The middle segment of a prosthetic little finger bends at both ends and guides the tendon. Datum: centre of the root pin; x toward the tip, z toward the back of the hand.
- Root: turns on a 3 mm pin in a fork 13.6 mm wide, 0 to 90°. The fork's cheeks end in a 4.5 mm radius, and its back reaches 2 mm past the pin.
- Outer end: holds a 3 mm pin at x = 22. The next segment has a tongue 13 mm wide with a 4.5 mm end radius and bends 0 to 70°. Its back starts 2 mm past the pin.
- Tendon: 1 mm, at y = 2.4, passing 3.4 mm below the root pin and 1.8 mm below the outer one. Bend radius at least 5 mm; pull up to 190 N. It runs on bonded steel shoes, 0.5 × 3.2 mm.
- Return spring at the root: 6 mm wide, 4.55 mm outside radius, beside the tendon. The legs of both hinges' springs press up under a 2 mm cross pin at x = 11.
- The neighbouring finger is 18.5 mm away.
- Ten a year.

A curved tendon channel, a fork and a spring pocket within 22 mm would need several cores in a mould. Powder-printed PA12 gives them directly; only the pin holes are drilled or reamed.

The body is 18 mm wide, which leaves 0.5 mm to the next finger, and slightly crowned. The root is a 13 mm tongue. Its spring pocket is 6.4 mm wide and set to one side, so the tendon passes through the thicker lug. The lugs give 1.7 and 4.9 mm on the pin. The tendon pulls nearer the thicker one, which takes 83%: 0.83 × 190 / (3 × 4.9) = 10.7 MPa. The fork's cheeks are 2.2 mm each and grip their pin in 2.95 mm holes.

Shoulders on the back stop both hinges straight, and bevels on the palm side stop them bent, so the tendon is no stop. The channel's floor rounds off at each end into a slot for a shoe. Between the shoes it lies lower, so the tendon rubs on steel and not on the floor. The spring legs lie under the cross pin in a slot 9.6 mm wide, which a narrower groove opens to the back.

Within about 4° of straight at the outer hinge, the tendon would lie on a plain round pin: their radii add up to 2.0 mm, and it has 1.8 at most. There it would bend round a 2 mm radius, not 5, though only by about 4°. The pin's designer is therefore asked for a flat 0.5 mm deep and 2 mm long at y = 2.4. The pin goes in with its flat facing the palm, and the fork's tight holes keep it so. Flat and tendon then need 1.0 + 0.5 = 1.5 mm. The taut tendon, which rises beyond the hinge to a knot 1.4 mm below the pin's level, has 1.7.

Within about 12° of straight at the root, the tendon would rub on a bare nylon roof. Taut from the last shoe before the root pin to this segment's outer one, it would lie 2.3 mm below the pins' level at x = 7.7; the roof would hold it down at 2.9. So a third shoe, like the other two, lines the roof there, its round side to the tendon, and holds it at 3.1. It slides into a slot printed in from the side, and is bonded. Between it and the root's shoe the tendon has 1.4 mm. A roof raised clear of the tendon would need no shoe, but would leave only 2.8 mm from root pin to tendon. With the shoe it is 3.2 when quite straight, and the full 3.4 from about 3° of bend on.

The model, in build123d:

```python
"""Little phalanx."""

from math import atan2, radians, tan
from typing import NamedTuple
from build123d import *

LEAD_IN = 0.3
X, Y, Z = Vector(1, 0, 0), Vector(0, 1, 0), Vector(0, 0, 1)
SIDES = (-1, 1)
ON_FACE = (Align.CENTER, Align.CENTER, Align.MIN)
PITCH = {2: 0.4, 2.5: 0.45, 3: 0.5, 4: 0.7, 5: 0.8}
DRILL_POINT = 0.3
GRIP_Y = {"index": -23, "middle": -14, "ring": 14, "little": 23}  # how far off the hand's middle each finger's tendon is clamped
WAY_Y = GRIP_Y | {"middle": -11.5, "ring": 11.5}  # where the tendons enter the knuckle block
TENDON_D = 1


class Knuckle(NamedTuple):
    """A digit's hinge: how far it bends, how far under the pin its tendon runs, where its shoulder stands, how far behind and ahead of the pin the tendon's guides lie, and how far round them their shoes reach."""
    bend: float
    arm: float
    lip: float
    guide: float
    reach: float

    @property
    def slope(self):
        return tan(radians(self.bend / 2))


KNUCKLE_HALF = 38.5
FINGERS = {"index": (25, 27, 29), "middle": (35, 27, 29), "ring": (28, 27, 29), "little": (23, 22, 26)}
FINGER_PITCH, FINGER_W, FINGER_H, FINGER_R, CROWN = 18.5, 18, 16, 4, 0.4
FINGER_Y = {name: (k - 1.5) * FINGER_PITCH for k, name in enumerate(FINGERS)}
BASE_HINGE, MIDDLE_HINGE, END_HINGE = FINGER_HINGES = Knuckle(90, 5.2, 4, 10.2, 43), Knuckle(90, 3.4, 2, 8.4, 43), Knuckle(70, 1.8, 2, 6.6, 50)
HINGE_R, TONGUE_W, HINGE_PLAY = 4.5, 13, 0.3
PIN_D = 3  # the outer hinge's pin needs a flat 0.5 deep, under which the tendon passes
PIN_RUN = 3.2
PIN_GRIP = 0.05
CROSS_PIN = (2, 16)
HINGE_BUSH = (4.54, 3.1)  # outside and bore of the bush in a digit's base hinge; this segment has none
GROOVE_W, GROOVE_FLOOR = 4.2, 4.2
TENDON_R, TENDON_WAY, TENDON_LANE = 5, (1.6, 1.5), -2.4  # the tendon bends at this radius only, and passes beside the outer springs
SHOE_T = 0.5
SHOE_W = 3.2
SHOE_ARC = 66
SHOE_PLAY = 0.2
FLOOR_GAP = 0.35
ROOF_GUIDE, ROOF_SHOE = (7.2, 1.9), 165  # x and z of the centre round which the roof's shoe lies, and the angle of its middle from z toward x
COIL_OUT = 4.55
COIL_ROOM = 4.8
LEG_SLOT = (3.2, 4.8)
CROSS_PIN_Z = COIL_OUT + CROSS_PIN[0] / 2
CUP_HEAD = (7.7, 1.5)
CUP_STEM = (4.2, 3.5)
TIP_SPRING = {"wire": 1, "outer": 6.5, "active_coils": 4.5, "free_length": 11.8, "fitted_length": 11.5}
BUMPER_H = 2.5
BUMPER_STEM = 1.8
THUMB_L = (45.5, 26.5)
THUMB_HINGES = (BASE_HINGE, END_HINGE)


class Bore(NamedTuple):
    """A hole from the face at which it starts. kind: drilled, reamed or tapped."""
    at: Vector
    along: Vector
    d: float
    depth: float
    kind: str = "drilled"
    through: bool = True
    sink: float = 0

    @property
    def pilot(self):
        return round(self.d - PITCH[self.d], 2) if self.kind == "tapped" else self.d

    @property
    def drilled(self):
        return self.depth + 2 * PITCH[self.d] if self.kind == "tapped" and not self.through else self.depth


def drill(*groups):
    for bore in (b for group in groups for b in group):
        mouth = Plane(bore.at, z_dir=bore.along)
        with Locations(mouth):
            Cylinder(bore.d / 2, bore.depth, align=ON_FACE, mode=Mode.SUBTRACT)
            if bore.sink:
                Cone(bore.sink / 2, bore.d / 2, (bore.sink - bore.d) / 2, align=ON_FACE, mode=Mode.SUBTRACT)
            if not bore.through:
                Cylinder(bore.pilot / 2, bore.drilled, align=ON_FACE, mode=Mode.SUBTRACT)
        if not bore.through:
            with Locations(mouth.offset(bore.drilled)):
                Cone(bore.pilot / 2, 0, DRILL_POINT * bore.pilot, align=ON_FACE, mode=Mode.SUBTRACT)


def slab(xs, ys, zs, mode=Mode.ADD):
    with Locations((min(xs), min(ys), min(zs))):
        Box(*(abs(b - a) for a, b in (xs, ys, zs)), align=Align.MIN, mode=mode)


def rod(at, along, d, length, mode=Mode.ADD):
    with Locations(Plane(at, z_dir=along)):
        Cylinder(d / 2, length, align=ON_FACE, mode=mode)


def both(half):
    return -half, half


def outline(plane, corners):
    """A sketch through corners (u, v) or (u, v, radius)."""
    with BuildSketch(plane) as sketch:
        with BuildLine():
            Polyline([c[:2] for c in corners], close=True)
        make_face()
        for corner in (c for c in corners if len(c) > 2):
            fillet(sketch.vertices().sort_by_distance((*corner[:2], 0))[0], corner[2])
    return sketch.sketch


def section(x, width, top, bottom, r):
    with BuildSketch(Plane.YZ.offset(x)) as sketch:
        with Locations((0, (top + bottom) / 2)):
            RectangleRounded(width, top - bottom, r)
    return sketch.sketch


def hinge_relief(x, hinge, way):
    """What lies beyond a hinge: a shoulder on the back stops it straight, a bevel on the palm side stops it bent."""
    far = FINGER_H
    with BuildSketch(Plane.XZ) as relief:
        with BuildLine():
            Polyline((x + hinge.lip, far), (x + hinge.lip, 0), (x - way * 0.1, 0), (x - way * (far * hinge.slope + 0.1), -far), (x + way * far, -far), (x + way * far, far), close=True)
        make_face()
        with Locations((x, 0)):
            Circle(HINGE_R, mode=Mode.SUBTRACT)
    return relief.sketch


def cut_socket(x, y0, y1, way):
    """Room between y0 and y1 for the other piece's round end."""
    r = HINGE_R + HINGE_PLAY
    rod((x, y0, 0), Y, 2 * r, y1 - y0, Mode.SUBTRACT)
    slab((x, x + way * r), (y0, y1), both(r), Mode.SUBTRACT)


GUIDE_D = 2 * TENDON_R - TENDON_D
SHOE_R = GUIDE_D / 2 - SHOE_T


class Shoe(NamedTuple):
    """Where a shoe lies: the centre of its guide, the angle of its middle from z toward x, and the way round in which it slides out."""
    centre: Vector
    middle: float
    out: int

    @property
    def place(self):
        return Pos(self.centre) * Rot(0, self.middle, 0)


def shoe_under(tendon, hinge, out):
    return Shoe(tendon - Z * TENDON_R, out * (hinge.reach - SHOE_ARC / 2), out)


def shoe_section(place, width, thickness):
    with BuildSketch(Plane(place * Rot(0, 90, 0))) as section:
        with Locations((-SHOE_R, 0)):
            Rectangle(thickness, width, align=(Align.MAX, Align.CENTER))
    return section.sketch


def cut_shoe_slots(shoes):
    """A shoe is slid round into its slot as far as it goes, and bonded; its edges lie in the channel's walls."""
    for shoe in shoes:
        end = shoe.place * Rot(0, -shoe.out * SHOE_ARC / 2, 0)
        revolve(shoe_section(end, SHOE_W + SHOE_PLAY, SHOE_T + SHOE_PLAY), Axis(shoe.centre, Y * shoe.out), 1.5 * SHOE_ARC, mode=Mode.SUBTRACT)


def cut_roof_slot(lane):
    """A third shoe slides in from the side as far as it goes, and keeps the tendon off the channel's roof."""
    arc = SHOE_ARC + 3  # 0.2 mm of play
    centre = Vector(ROOF_GUIDE[0], lane + (FINGER_W - SHOE_W - SHOE_PLAY) / 2, ROOF_GUIDE[1])
    end = Pos(centre) * Rot(0, ROOF_SHOE - arc / 2, 0)
    revolve(shoe_section(end, FINGER_W, SHOE_T + SHOE_PLAY), Axis(centre, Y), arc, mode=Mode.SUBTRACT)


class Segment(NamedTuple):
    """A length of a digit: its hinges (a tip has no second one), and how far off the middle the tendon comes in and runs on."""
    length: float
    root: Knuckle
    end: Knuckle
    entry: float
    lane: float

    @property
    def coil_room(self):
        """At the base the tendon passes under the spring, at the other hinges beside it."""
        side = -1 if self.lane > 0 else 1
        return both(COIL_ROOM) if self.root is BASE_HINGE else sorted((self.lane + side * TENDON_WAY[0] / 2, side * COIL_ROOM))

    @property
    def cup_seat(self):
        return self.length - BUMPER_H - BUMPER_STEM - CUP_HEAD[1]

    @property
    def way(self):
        """The tendon at the hinge, and at both ends of the channel's flat floor."""
        pin = Vector(0, self.entry, -self.root.arm)
        if not self.end:
            floor, cup = self.cup_seat - TIP_SPRING["fitted_length"], self.cup_seat - CUP_STEM[1]
            return pin, pin + X * self.root.guide, Vector(floor, self.lane * (cup - floor) / (cup - self.root.guide), pin.Z)
        leaves = Vector(self.length - self.end.guide, self.lane, -self.end.arm)
        return pin, Vector(self.root.guide, self.entry + (self.lane - self.entry) * self.root.guide / leaves.X, pin.Z), leaves

    @property
    def shoes(self):
        return [shoe_under(at, hinge, out) for at, hinge, out in zip(self.way[1:], (self.root, self.end), SIDES) if hinge]

    @property
    def holes(self):
        root = tight_hole(0, 0, HINGE_BUSH[0], TONGUE_W) if self.root is BASE_HINGE else pin_hole(0, 0, PIN_RUN, TONGUE_W)
        return [root, *[tight_hole(self.length, 0, PIN_D)] * bool(self.end), tight_hole(self.cross_pin, CROSS_PIN_Z, CROSS_PIN[0])]

    @property
    def cross_pin(self):
        return self.length / 2 - (0 if self.end else 1)


def digit_of(lengths, hinges, entry, lane):
    return [Segment(length, root, end, lane if k else entry, lane) for k, (length, root, end) in enumerate(zip(lengths, hinges, (*hinges[1:], None)))]


SHAPES = {name: digit_of(lengths, FINGER_HINGES, FINGER_Y[name] - WAY_Y[name], -TENDON_LANE if name == "little" else TENDON_LANE) for name, lengths in FINGERS.items()}
SHAPES["thumb"] = digit_of(THUMB_L, THUMB_HINGES, 0, TENDON_LANE)


def cut_tongue(segment):
    extrude(hinge_relief(0, segment.root, -1), FINGER_W, both=True, mode=Mode.SUBTRACT)
    for y0, y1 in ((-FINGER_W, -TONGUE_W / 2), segment.coil_room, (TONGUE_W / 2, FINGER_W)):
        cut_socket(0, y0, y1, -1)


def cut_fork(x, hinge):
    extrude(hinge_relief(x, hinge, 1), FINGER_W, both=True, mode=Mode.SUBTRACT)
    cut_socket(x, *both(TONGUE_W / 2 + HINGE_PLAY), 1)


def cut_way(side, path):
    """Cuts a side view of the tendon's way along its path in plan."""
    edges = [[(x, y + half) for x, y in path] for half in both(TENDON_WAY[0] / 2)]
    with BuildPart() as way:
        extrude(side, KNUCKLE_HALF, both=True)
        extrude(outline(Plane.XY, edges[0] + edges[1][::-1]), FINGER_H, both=True, mode=Mode.INTERSECT)
    add(way.part, mode=Mode.SUBTRACT)


def cut_channel(pin, start, end, past=FINGER_H):
    """The floor rounds off beyond start and end, and the channel opens there to the palm side."""
    a, b, roof = Vector(start.X, start.Z - TENDON_R), Vector(end.X, end.Z - TENDON_R), GUIDE_D / 2 + TENDON_WAY[1]
    early, first, last = roof * tan(atan2(b.Y - a.Y, b.X - a.X) / 2), pin.X - HINGE_R - 1, end.X + past
    rise = [(a.X - early, a.Y + roof, TENDON_R), (b.X - early, b.Y + roof)] * (b.Y > a.Y)
    with BuildSketch(Plane.XZ) as side:
        add(outline(Plane.XY, [(first, a.Y), (a.X, a.Y), (b.X, b.Y), (last, b.Y), (last, b.Y + roof), *rise[::-1], (first, a.Y + roof)]))
        SlotCenterPoint((a + b) / 2, b, GUIDE_D - 2 * FLOOR_GAP, mode=Mode.SUBTRACT)
    knee = start if start.Y == pin.Y else pin
    cut_way(side.sketch, [(first, pin.Y), (knee.X, knee.Y), (end.X, end.Y), (last, end.Y)])


def cut_back(start, end, legs_end, legs=both(COIL_ROOM)):
    """The groove along the back, and under it the slot in which the springs' legs lie."""
    slab((start, end), both(GROOVE_W / 2), (GROOVE_FLOOR, FINGER_H), Mode.SUBTRACT)
    slab((start, legs_end), legs, LEG_SLOT, Mode.SUBTRACT)


def pin_hole(x, z, d, width, y=0):
    return Bore(Vector(x, y + width / 2, z), -Y, d, width, sink=d + 2 * LEAD_IN)


def tight_hole(x, z, pin, width=FINGER_W, y=0):
    return pin_hole(x, z, round(pin - PIN_GRIP, 2), width, y)._replace(kind="reamed")


segment = SHAPES["little"][1]
crown = CROWN

half, length = FINGER_H / 2, segment.length
with BuildPart() as phalanx:
    loft([section(x, FINGER_W, half + rise, -half - rise, FINGER_R) for x, rise in ((-HINGE_R - 1, -CROWN), (length / 2, crown), (length + HINGE_R + 1, -CROWN))])
    cut_tongue(segment)
    cut_fork(length, segment.end)
    cut_back(0, length + HINGE_R, length)
    cut_channel(*segment.way)
    cut_shoe_slots(segment.shoes)
    cut_roof_slot(segment.lane)
    drill(segment.holes)

result = phalanx.part
```
